Design the wall of the main housing on a robot's upper arm: both ends and the underside. A separate lid closes the outer side and the top.

Coordinates: x along the arm from the shoulder axis, y toward the underside, z outward from the arm's outer face.

- Two support bars end at y = 41, at x = 164 and 235, each with an M3 thread at z = 11.
- Lid: inner face at z = 92, top at y = -18.
- A smaller housing over the shoulder butts on at x = 132; its underside is at y = 35.
- Another hangs below the elbow, from x = 250 to 300, and joins at y = 42.
- The elbow axis is at x = 265 and must be covered.
- The table lies 410 mm below the shoulder axis, and the arm can hang straight down.
- The arm's motor lifts this part; visitors may touch it.
- Yearly need: 20.

The elbow housing hangs on this one, and the shoulder housing, which also has a support bar of its own at x = 76, is joined to it. So it needs flat faces where they join: an end wall at x = 132 and a straight underside at y = 42. A single strip of 1 mm aluminium 5052-H32 gives both. It is laser-cut 86 mm wide and folded three times.

After the underside the strip turns up at x = 300, 35 mm past the elbow axis, and then slopes back at 45° to the top line. With the arm hanging, the lowest corner is at most 303 mm below the shoulder axis, so more than 100 mm remains to the table.

The wall weighs about 68 g, which is why it is not steel. It rests on the two support bars, with a 3.4 mm hole over each thread, 5 mm from the inner edge. Visitors may touch that edge, so it is dressed to 0.3 mm before painting. The lid and the other housings are welded to it, so all of them come off together when the arm is serviced.

The part in build123d (millimetres):

```python
"""Arm cover. Here z = 0 is the strip's inner edge, 6 mm out from the arm's outer face."""

from build123d import *

BACK = Vector(0, 1, 0)
UP = Vector(0, 0, 1)
UNDER = (Align.CENTER, Align.CENTER, Align.MAX)
CLEAR = {3: 3.4, 4: 4.5, 5: 5.5, 6: 6.6, 8: 9}


def at(x, y, z, way=UP):
    """A place whose own +z points along way."""
    return Plane((x, y, z), z_dir=way).location


COVER_T, COVER_IN, COVER_TOP = 1, 233, -18
ARM_COVER, ARM_COVER_OUT = [(132, COVER_TOP), (132, 42), (300, 42), (300, 7), (275, COVER_TOP)], 320
BEARER_SCREW = 238
LONG_BEARERS = (164, 235)


def drill(face, points, d, depth=400):
    """Holes from face into the piece."""
    with Locations(face), Locations(*points):
        Cylinder(d / 2, depth, align=UNDER, mode=Mode.SUBTRACT)


def outline(points, radii=0, plane=Plane.XY):
    """A polygon whose corners are rounded by one radius, or by one each."""
    radii = radii if isinstance(radii, (list, tuple)) else [radii] * len(points)
    area = sum(a[0] * b[1] - b[0] * a[1] for a, b in zip(points, [*points[1:], points[0]]))
    with BuildSketch() as shape:
        Polygon(*(points if area > 0 else points[::-1]), align=None)
        for point, r in zip(points, radii):
            if r:
                fillet(shape.vertices().sort_by_distance((*point, 0))[0], r)
    return plane * shape.sketch


def folded(line, t, plane=Plane.XY):
    """The section of bent sheet: its face follows line, the metal lies to the left, and inside radii are t."""
    points = [Vector(p) for p in line]
    lefts = [UP.cross((b - a).normalized()) for a, b in zip(points, points[1:])]
    pairs = list(zip([lefts[0], *lefts], [*lefts, lefts[-1]]))
    inner = [p + (a + b) * t / (1 + a.dot(b)) for p, (a, b) in zip(points, pairs)]
    radii = [0, *(2 * t if a.cross(b).Z > 0 else t for a, b in pairs[1:-1]), 0]
    return outline([(p.X, p.Y) for p in points + inner[::-1]], radii + [3 * t - r if r else 0 for r in radii[::-1]], plane)


line = ARM_COVER
width = ARM_COVER_OUT - COVER_IN
screws = LONG_BEARERS

with BuildPart() as wall:
    extrude(folded(line[::-1], COVER_T), width - COVER_T)
    for x in screws:
        drill(at(x, max(y for _, y in line), BEARER_SCREW - COVER_IN, BACK), [(0, 0)], CLEAR[3], COVER_T)

result = wall.part
```
